A 50-taper tool holder is drawn into its spindle by a stud in its small end. Heights count from the holder's end face, positive toward the drawbar.

- Gripper: head 28 f7; shoulder 75° to the axis, rising to its unrounded corner at +25 mm; end at +34 mm. Fingers bear from 24 mm diameter outward and need a neck of at most 21 mm down to +15 mm.
- Coolant tube: seals on the end between 16 and 24 mm diameter; 80 bar, passage at least 10 mm.
- Holder: end face 40 mm across; counterbore 25 H7, usable to −10 mm; M24 x 3 – 6H from −13 to −45 mm.
- Tightening: 30 mm spanner, 150 N·m.
- Pull: 25 kN for 200,000 clampings, 60 kN once.
- Head true, within 0.03 mm, to the stud's own diameter that locates in the counterbore.
- Wet with coolant; 8,000 rpm.
- 4,000 a year, from a shop without forging dies.

Hard faces for the fingers and a tough neck call for a cased steel: 20MnCr5, turned from 40 mm bar, hardened, then ground on the bore's countersinks so that head and pilot share an axis.

The 24.97 mm pilot centres the stud, since the thread has at least 0.12 mm of play. A 36 mm collar sets the height. A 45° cone joins it to the 21 mm neck and ends, with its blend, at about 13.1 mm, clear of the fingers. The R1.5 fillet under the head ends at 23.2 mm diameter, inside their contact.

With an 11.5 mm bore, the 19.6 mm thread relief is the weakest section: 198 mm², or 303 MPa at 60 kN. An undercut beside the pilot lets the wheel finish both pilot and seat.

Two opposed flats, 29.9 mm apart, take the spanner and keep the balance. They narrow the seat's closed ring to 0.25 mm, so leakage there needs a test.

The model, in CadQuery:

```python
"""Pull stud."""

from math import radians, tan
import cadquery as cq

F7 = 0.03  # middle of fit f7, off the ground diameters
HEAD_D = 28 - F7
HEAD_END = 34  # the drawbar's coolant tube seals on this ground face
LEAD_IN = 2
LEAD_IN_ANGLE = 30
GRIP_Z = 25  # outer edge of the gripping face
GRIP_ANGLE = 75
GRIP_EDGE_R = 0.6
NECK_D = 21
NECK_FILLET = 1.5
COLLAR_D = 36
COLLAR_RIM = 5
CONE_ANGLE = 45
SEAT_D = 29  # outside this the seat is a closed, ground ring
SEAT_CHAMFER = 0.3
FLATS = 30 - 0.1
FLAT_CHAMFER = 0.2  # where a flat meets the seat
BLEND = 1  # from the cone to the rim, and at both ends of the thread relief
PILOT_D = 25 - F7
PILOT_END = -10
PILOT_ANGLE = 45
UNDERCUT_WIDTH = 1.5
UNDERCUT_DEPTH = 0.5  # into the pilot
RECESS_DEPTH = 0.1  # into the seat, at the pilot's diameter
UNDERCUT_R = 0.5
RAMP_ANGLE = 30  # out of the undercut and out of the thread relief
THREAD_D = 24
PITCH = 3
THREAD_ANGLE = 60
CREST_D = THREAD_D - 0.1  # within 6g
ROOT_D = 20.2  # puts the pitch diameter at 21.93, within 6g
ROOT_WIDTH = 0.5  # the insert's rounded tip as a flat
THREAD_START = -42.5  # the groove begins clear of the tip
TURNS = 9
RELIEF_D = 19.6  # diameter to DIN 76
RELIEF_END = -17.5
TIP = -40
TIP_D = 19
TIP_ANGLE = 45
BORE_D = 11.5
CENTRE_D = 13.5
CENTRE_ANGLE = 60


def run(d1, d2, angle):
    """Length of a cone between two diameters, at this angle to the axis."""
    return (d1 - d2) / 2 / tan(radians(angle))


END_D = HEAD_D - 2 * LEAD_IN * tan(radians(LEAD_IN_ANGLE))
NECK_TOP = GRIP_Z - run(HEAD_D, NECK_D, GRIP_ANGLE)
NECK_FOOT = COLLAR_RIM + run(COLLAR_D, NECK_D, CONE_ANGLE)
UNDERCUT_D = PILOT_D - 2 * UNDERCUT_DEPTH
UNDERCUT_END = -UNDERCUT_WIDTH + run(PILOT_D, UNDERCUT_D, RAMP_ANGLE)
RECESS_SLOPE = RECESS_DEPTH / (SEAT_D - PILOT_D)  # height for each mm of diameter
UNDERCUT_TOP = RECESS_SLOPE * (SEAT_D - UNDERCUT_D)
RELIEF_START = PILOT_END - run(PILOT_D, RELIEF_D, PILOT_ANGLE)
CREST_TOP = RELIEF_END - run(CREST_D, RELIEF_D, RAMP_ANGLE)
CREST_FOOT = TIP + run(CREST_D, TIP_D, TIP_ANGLE)
OUTLINE = [
    (0, HEAD_END, 0),
    (END_D, HEAD_END, 0),
    (HEAD_D, HEAD_END - LEAD_IN, 0),
    (HEAD_D, GRIP_Z, GRIP_EDGE_R),
    (NECK_D, NECK_TOP, NECK_FILLET),
    (NECK_D, NECK_FOOT, NECK_FILLET),
    (COLLAR_D, COLLAR_RIM, BLEND),
    (COLLAR_D, SEAT_CHAMFER, 0),
    (COLLAR_D - 2 * SEAT_CHAMFER, 0, 0),
    (SEAT_D, 0, 0),
    (UNDERCUT_D, UNDERCUT_TOP, UNDERCUT_R),
    (UNDERCUT_D, UNDERCUT_END, UNDERCUT_R),
    (PILOT_D, -UNDERCUT_WIDTH, 0),
    (PILOT_D, PILOT_END, 0),
    (RELIEF_D, RELIEF_START, BLEND),
    (RELIEF_D, RELIEF_END, BLEND),
    (CREST_D, CREST_TOP, 0),
    (CREST_D, CREST_FOOT, 0),
    (TIP_D, TIP, 0),
    (0, TIP, 0),
]

# One turn of the thread's groove
turn = cq.Wire.makeHelix(PITCH, PITCH, ROOT_D / 2)
depth = 2  # past the crests
mouth = ROOT_WIDTH + 2 * depth * tan(radians(THREAD_ANGLE / 2))
groove = (
    cq.Workplane("XZ")
    .polyline(
        [
            (ROOT_D / 2, -ROOT_WIDTH / 2),
            (ROOT_D / 2 + depth, -mouth / 2),
            (ROOT_D / 2 + depth, mouth / 2),
            (ROOT_D / 2, ROOT_WIDTH / 2),
        ]
    )
    .close()
    .sweep(turn, isFrenet=True)
)

# Turned body
points = [(d / 2, z) for d, z, _ in OUTLINE]
section = cq.Sketch().polygon(points + points[:1])
for d, z, radius in OUTLINE:
    if radius:
        corner = cq.selectors.NearestToPointSelector((d / 2, z, 0))
        section = section.vertices(corner).fillet(radius).reset()
stud = cq.Workplane("XZ").placeSketch(section).revolve(360, (0, 0, 0), (0, 1, 0))

# Spanner flats
stud = (
    stud.intersect(cq.Workplane("XY").box(FLATS, 2 * COLLAR_D, 4 * HEAD_END))
    .edges("|Y")
    .chamfer(FLAT_CHAMFER)
)

# Coolant passage, countersunk from both ends
stud = (
    stud.faces(">Z")
    .workplane()
    .cskHole(BORE_D, CENTRE_D, CENTRE_ANGLE)
    .faces("<Z")
    .workplane()
    .cskHole(BORE_D, CENTRE_D, CENTRE_ANGLE)
)

# Thread
for k in range(TURNS):
    stud = stud.cut(groove.translate((0, 0, THREAD_START + k * PITCH)))

result = stud
```
